A starter battery stands in a steel box on a mower that works on 45 degree banks. It is held at both ends; this is the piece for one end.

Datum: the middle of the battery's underside, on the box's floor.
- Battery: 181 long, 77 wide, 160 high, 5.7 kg.
- An M5 thread in the floor lies on the centre line, 110.5 mm from the middle.
- The box's end wall is 148 mm away.
- Terminals of 12 mm stand on top, 65 mm toward one end and 26 mm to each side. A fuse between them ends 16.5 mm from the battery's end.
- Bumps double the battery's weight in any direction: 112 N. Two pieces share it upward and sideways; endways one of them takes it all.
- Damp, and perhaps acid.
- 600 a year.

The battery can lift, slide endways or slide sideways, and one piece has to stop all three. I fold it from 3 mm S235: a 24 mm strip stands at the battery's end, with a lip over the top and a foot on the floor. A cross band, 20 mm high, wraps both corners at 60 % of the height.

The terminals limit the lip. It overlaps the battery by 14.5 mm, 2 mm short of the fuse, and its width leaves 8 mm to each terminal, so steel can't bridge them.

The foot takes one M5 screw. Half the lifting load, 56 N, acts at worst on the lip's tip, 34.5 mm from the screw. Beside the screw's hole it bends the foot with 56 × 34.5/27.75 = 70 N/mm², within the 235 of S235. The strip stands 0.5 mm clear of the battery for its tolerance. The folds have an inside radius of 3 mm, to suit the sheet, and clear the battery's edges, which are rounded by 3 mm too.

Endways the battery bears on one strip with all 112 N, but low down, about 6 mm above the floor. The other piece's lip keeps it from tipping with 112 × 74/166.5 = 50 N, less than in lifting.

The sideways load sets the sheet's thickness. Half of it, 56 N, pushes on the band 96 mm up and twists the foot with its one screw. In 2 mm sheet that makes 56 × 96/(24 × 2²/3) = 168 N/mm², where S235 yields in shear at 136. In 3 mm it is 56 × 96/(24 × 3²/3) = 75 N/mm².

It is laser-cut, tumbled so that no edge cuts the case, and zinc plated. Zinc stands the damp, but battery acid dissolves it, so the piece is also powder-coated over the zinc. A coat of 0.1 mm fits in the 0.5 mm gap, and under the foot it lifts the lip by as much as it adds beneath it.

The model, in FreeCAD:

```python
"""Hold-down. Stands at one end of the battery, with a lip over its top and a wing round each of its sides. Zinc plated, and powder-coated against acid."""

import math
import FreeCAD as App
import Part
from FreeCAD import Vector

SIDES = (-1, 1)  # left, right
Z = Vector(0, 0, 1)
CLEAR = {3: 3.4, 4: 4.5, 5: 5.5, 6: 6.6, 8: 9, 10: 11, 12: 13, 16: 17}  # clearance holes
PAD_X = 95
SHEET = 3  # in 2 the battery's sideways push would twist the foot beyond yield
BATTERY, BATTERY_AT = (181, 77, 160), (PAD_X, 318)  # 12 V, 18 Ah
HOLD_DOWN_BOLTS = [(BATTERY_AT[0] + s * (BATTERY[0] / 2 + 20), BATTERY_AT[1]) for s in SIDES]


def outline(*corners):
    """A face with corners (x, y) or (x, y, radius)."""
    points, runs = [Vector(c[0], c[1], 0) for c in corners], []
    for k, (p, c) in enumerate(zip(points, corners)):
        if len(c) < 3:
            runs.append([p])
            continue
        r = c[2]
        a, b = (points[k - 1] - p).normalize(), (points[(k + 1) % len(points)] - p).normalize()
        half = a.getAngle(b) / 2
        reach = r / math.tan(half)
        crown = p + (a + b).normalize() * (r / math.sin(half) - r)
        runs.append([p + a * reach, crown, p + b * reach])
    edges = []
    for k, run in enumerate(runs):
        if len(run) > 1:
            edges.append(Part.Arc(*run).toShape())
        after = runs[(k + 1) % len(runs)][0]
        if (after - run[-1]).Length > 1e-6:
            edges.append(Part.LineSegment(run[-1], after).toShape())
    return Part.Face(Part.Wire(edges))


def beside(points, by):
    """The same line moved to its left."""
    points, out = [Vector(p[0], p[1], 0) for p in points], []
    for k, p in enumerate(points):
        a = (p - points[k - 1] if k else points[1] - p).normalize()
        b = (points[k + 1] - p).normalize() if k < len(points) - 1 else a
        q = p + Z.cross(a + b) * (by / (1 + a.dot(b)))
        out.append((q.x, q.y))
    return out


def folded(thickness, radius, *line):
    """The section of a sheet folded along its middle line, with the folds' inside radius."""
    faces = []
    for side in SIDES:
        face = beside(line, side * thickness / 2)
        for k in range(1, len(line) - 1):
            a, b, c = (Vector(p[0], p[1], 0) for p in line[k - 1:k + 2])
            inside = (b - a).cross(c - b).z * side > 0
            face[k] += (radius + (0 if inside else thickness),)
        faces.append(face)
    return outline(*faces[0], *faces[1][::-1])


half, lip = SHEET / 2, 16.5  # the lip ends 2 short of the fuse
x, y, z = BATTERY[0] / 2 + half + 0.5, BATTERY[1] / 2 + half + 0.5, BATTERY[2] + half

upright = folded(SHEET, SHEET, (x - lip, z), (x, z), (x, half), (x + 29, half)).extrude(Z * 24)
upright = upright.rotated(Vector(0, 0, 0), Vector(1, 0, 0), 90).translated(Vector(0, 12, 0))

wings = folded(SHEET, SHEET, (x - lip, -y), (x, -y), (x, y), (x - lip, y)).extrude(Z * 20)
wings = wings.translated(Vector(0, 0, BATTERY[2] * 0.6 - 10))

strap = upright.fuse(wings).removeSplitter()
bolt_x = HOLD_DOWN_BOLTS[1][0] - BATTERY_AT[0]
strap = strap.cut(Part.makeCylinder(CLEAR[5] / 2, SHEET, Vector(bolt_x, 0, 0)))

result = strap
Part.show(result)
```
